This panel closes a side opening in a robot's base and carries the encoder electronics on its inside, so that a fitter lifts both out together. The datum is the middle of the opening; x is level, y is up.

- Opening: 78 × 50 mm. A gasket round it reaches 97 × 69 mm.
- Six M4 threads in the base at x ±45.5 and 0, y ±31.5 mm. The panel seats on metal round them.
- Flat room for the panel: 104 × 78 mm.
- Circuit board, 74 × 30 mm, centred at (0, 9), with four M3 holes on 66 × 22 mm. It needs 7 mm of air behind it.
- Clip for the backup cell, with one M3 fixing at (0, −4).
- The gasket pushes with about 250 N in all.
- IP67 outside, with hosing.
- 450 a year.

The panel must be tight, so nothing that holds the electronics may pierce it. I use clinched standoffs and a stud with concealed heads, set from the inside in blind seats. Each seat is 5 mm across and 1.8 mm deep. In a 4 mm sheet that leaves 2.2 mm of closed metal behind it, which is what decides the thickness. The sheet is also stiff enough to press the gasket evenly between screws at most 63 mm apart.

5052 aluminium doesn't rust under hosing and is soft enough to clinch into. The outline, 100 × 72 mm with 5 mm corners, covers the gasket by 1.5 mm all round.

The laser cuts the outline and six 4.5 mm holes. The five seats are milled afterwards from the inside: four on 66 × 22 mm for the board and one for the clip. The board then lies within the opening with at least 1 mm to spare, and comes out with the panel.

The part in build123d (millimetres):

```python
"""Battery cover."""

import math
from collections import namedtuple
from build123d import *

FRONT = (1, 0, 0)
LEFT = (0, 1, 0)
DOWN = (0, 0, -1)
STOCK = 2
LEAD_IN = 0.5
CLEARANCE = {2: 2.4, 3: 3.4, 4: 4.5, 5: 5.5, 8: 9}
SUNK_HEAD = {3: 6.72, 8: 17.92}  # ISO 10642
DRILL_POINT = 140
REAMER_STOP = 0.5
PANEL_THICK = 4
PANEL_HEIGHT = 72
PANEL_INSET = 4.5
SIDE_PANEL = 100
BOARD_AT = (0, 9)
BOARD_HOLES = (66, 22)
BATTERY_AT = (0, -16)
CLINCH = (5, 1.8)
BATTERY = (14.5, 50)
SLOT_TRAVEL = 3
Clamp = namedtuple("Clamp", "bore height reach screw mouth", defaults=(0,))  # a loop on a foot: the height of its middle, its distance from the screw, and its opening
CELL_CLIP = Clamp(BATTERY[0] - 0.4, 8.5, 12, 3, 11)
Bore = namedtuple("Bore", "name spots way top steps fits", defaults=((),))  # steps: (diameter, level of its floor); fits: the H7 diameters


def on_z(spots):
    return [(u, v, 0) for u, v in spots]


def facing(spot, way, level):
    """The plane at that level which looks along way, with its origin on the line through spot."""
    spot, way = Vector(spot), Vector(way)
    return Plane(spot + way * (level - spot.dot(way)), x_dir=LEFT if abs(way.X) > 0.9 else FRONT, z_dir=way)


def polar(radius, angle, centre=(0, 0)):
    return centre[0] + radius * math.cos(math.radians(angle)), centre[1] + radius * math.sin(math.radians(angle))


def corners(width, height, centre=(0, 0)):
    return [(centre[0] + i * width / 2, centre[1] + j * height / 2) for i, j in ((1, 1), (-1, 1), (-1, -1), (1, -1))]


def oblong(width, height, radius, centre=(0, 0)):
    return tuple((u, v, radius) for u, v in corners(width - 2 * radius, height - 2 * radius, centre))


def bearings_of(circles):
    """For each circle, the bearing of the outward normal where the outline arrives, and the angle that it turns there."""
    leave = [math.degrees(math.atan2(b[1] - a[1], b[0] - a[0]) - math.acos((a[2] - b[2]) / math.dist(a[:2], b[:2]))) for a, b in zip(circles, (*circles[1:], circles[0]))]
    return [(leave[k - 1], (leave[k] - leave[k - 1]) % 360 - 360 * (circle[2] < 0)) for k, circle in enumerate(circles)]


def shrunk(circles, inset, least=2):
    """The outline moved inward; corners keep a radius of least."""
    moved = []
    for (u, v, r), (arrive, turn) in zip(circles, bearings_of(circles)):
        radius = math.copysign(max(least, (r - inset) * math.copysign(1, r)), r)
        shift = (r - inset - radius) / math.cos(math.radians(turn / 2)) if radius != r - inset else 0
        moved.append((*polar(shift, arrive + turn / 2, (u, v)), radius))
    return tuple(moved)


def outline(plane, circles, inset=0):
    """The face that the outline bounds."""
    circles = shrunk(circles, inset) if inset else circles
    arcs = [[polar(r, arrive + turn * share, (u, v)) for share in (0, 0.5, 1)] for (u, v, r), (arrive, turn) in zip(circles, bearings_of(circles))]
    edges = []
    for arc, following in zip(arcs, (*arcs[1:], arcs[0])):
        edges += [Edge.make_three_point_arc(*arc), Edge.make_line(arc[2], following[0])]
    return plane * Face(Wire(edges))


def half_section(points):
    """A face for revolving about z, from (radius, z) points."""
    return Face(Wire.make_polygon([(r, 0, z) for r, z in points]))


def rounds(spots, way, points):
    """One body of revolution on each spot; points are (radius, level)."""
    body = Solid.revolve(half_section(points), 360, Axis.Z)
    return [body.moved(facing(spot, way, 0).location) for spot in spots]


def pilot_drill(holes):
    """The diameter of the drill, and the level that its full diameter reaches."""
    if holes.kind == "tap":
        return round(holes.d - holes.pitch + 0.01, 1), holes.bottom - 2 * holes.pitch
    return (round(holes.d - 0.2, 1), holes.bottom - REAMER_STOP) if holes.kind == "ream" else (holes.d, holes.bottom)


def point_length(diameter):
    return diameter / 2 / math.tan(math.radians(DRILL_POINT / 2))


def cutter(feature):
    """What a bore or a set of holes takes away."""
    if isinstance(feature, Bore):
        points, mouth = [(0, feature.top + STOCK + 1)], feature.top
        for d, floor in feature.steps:
            lead = LEAD_IN * (d in feature.fits)
            points.append((d / 2 + lead, points[-1][1]))
            if lead:
                points += [(d / 2 + lead, mouth)] * (points[-1][1] > mouth) + [(d / 2, mouth - lead)]
            points.append((d / 2, floor))
            mouth = floor
        return rounds(feature.spots, feature.way, [*points, (0, mouth)])
    drill, end = pilot_drill(feature)
    points = [(0, feature.top + 0.5), (feature.d / 2, feature.top + 0.5), (feature.d / 2, feature.bottom)]
    if drill != feature.d:
        points += [(drill / 2, feature.bottom), (drill / 2, end)]
    return rounds(feature.spots, feature.way, [*points, (0, end - point_length(drill))])


def machine(*features):
    """Cuts bores and holes into the part being built."""
    for feature in features:
        add(cutter(feature), mode=Mode.SUBTRACT)


def spot_faces(name, spots, way, diameter, level, top=None):
    return Bore(name, spots, way, level if top is None else top, ((diameter, level),))


def panel_screws(width, centre=(0, 0)):
    span = width - 2 * PANEL_INSET, PANEL_HEIGHT - 2 * PANEL_INSET
    return corners(*span, centre) + corners(0, span[1], centre)[1:3]


Plate = namedtuple("Plate", "outline thick holes slots work sinks", defaults=((), None, (), None))


def panel(width, fittings=(), work=()):
    """fittings: (thread, spots) of what is put through it and held by a ring nut."""
    return Plate(oblong(width, PANEL_HEIGHT, 5), PANEL_THICK, ((CLEARANCE[4], panel_screws(width)), *[(size + 0.3, spots) for size, spots in fittings]), work=work)


BOARD_SCREWS, CLIP_SCREW = corners(*BOARD_HOLES, BOARD_AT), (BATTERY_AT[0], BATTERY_AT[1] + CELL_CLIP.reach)
BATTERY_COVER = panel(SIDE_PANEL, work=(spot_faces("blind seats of the standoffs and the stud", on_z([*BOARD_SCREWS, CLIP_SCREW]), DOWN, CLINCH[0], -CLINCH[1], 0),))
plate = BATTERY_COVER

with BuildPart() as part:
    with BuildSketch():
        add(outline(Plane.XY, plate.outline))
        for diameter, spots in plate.holes:
            with Locations(*spots):
                Circle(diameter / 2, mode=Mode.SUBTRACT)
        if plate.slots:
            screw, spots, bearing = plate.slots
            with Locations(*spots):
                SlotCenterToCenter(SLOT_TRAVEL, CLEARANCE[screw], rotation=bearing, mode=Mode.SUBTRACT)
    extrude(amount=plate.thick)
    machine(*plate.work)
    if plate.sinks:
        screw, spots = plate.sinks
        with Locations(*[(u, v, plate.thick) for u, v in spots]):
            CounterSinkHole(CLEARANCE[screw] / 2, SUNK_HEAD[screw] / 2, counter_sink_angle=90)

result = part.part
```
